Each transplanter needs two of these pivot posts, 600 a year. One carries the lever that halts the planting shaft after every plant. The other carries a slow depth-setting rocker.

Measure from the face of the carrying plate. The plates are weldable steel, 6 mm thick in one place and 10 mm in the other, each with a 12.2 mm hole for the post. The lever or rocker is 6 mm thick and runs from 26.5 to 32.5 mm off that face. It turns on a shoulder screw with an 8 mm shoulder, 7 mm long, and an M6 thread 6 mm long. The screw's shoulder must seat 26 mm off the plate.

The halting lever passes on a sideways blow of about 1.1 kN, up to twice a second. Mud and rain reach both places.

The screw seat has to stand 26 mm off the plate and stay square under a repeated blow. That asks for a short, stout post, turned from S235 bar so that it welds readily to either plate.

The body is 20 mm in diameter and 26 mm long. The blow acts at the lever's middle, 29.5 mm out, so the foot sees 1,100 x 29.5 = 32 N m, or about 41 MPa in the solid section.

A 12 mm spigot, 5 mm long, centres the post in its hole. It ends 1 mm short of the thin plate's far side, and the 20 mm shoulder sits flat on the near side and resists tipping.

The M6 thread is 13 mm deep in an 18 mm hole, more than the 6 mm screw needs. The hole stops 8 mm above the foot, so the most loaded section stays solid. Both ends have a 0.5 mm chamfer.

The part in CadQuery (millimetres):

```python
"""Stop arm post."""

import cadquery as cq

LEAD_IN = 0.5
RAIL_X = 190
RAIL_W = 30
PAWL_X = -178.5
HEXAGON = {3: (5.5, 2, 2.4, 4, 0.5), 4: (7, 2.8, 3.2, 5, 0.7), 5: (8, 3.5, 4.7, 6.2, 0.8), 6: (10, 4, 5.2, 7, 1), 8: (13, 5.3, 6.8, 9.2, 1.25), 10: (16, 6.4, 8.4, 11.4, 1.5), 12: (18, 7.5, 10.8, 14.4, 1.75), 18: (27, 11.5, 15.8, 20, 1.5)}

length = PAWL_X - 0.5 + RAIL_X + RAIL_W / 2
thread = 6

result = (
    cq.Workplane("XY")
    .circle(20 / 2)
    .extrude(length)
    .faces("<Z")
    .workplane()
    .circle(12 / 2)
    .extrude(5)
    .faces(">Z")
    .workplane()
    .cboreHole(round(thread - HEXAGON[thread][4] + 0.01, 1), thread, 13, 18)
    .faces("<Z or >Z")
    .edges()
    .chamfer(LEAD_IN)
)
```
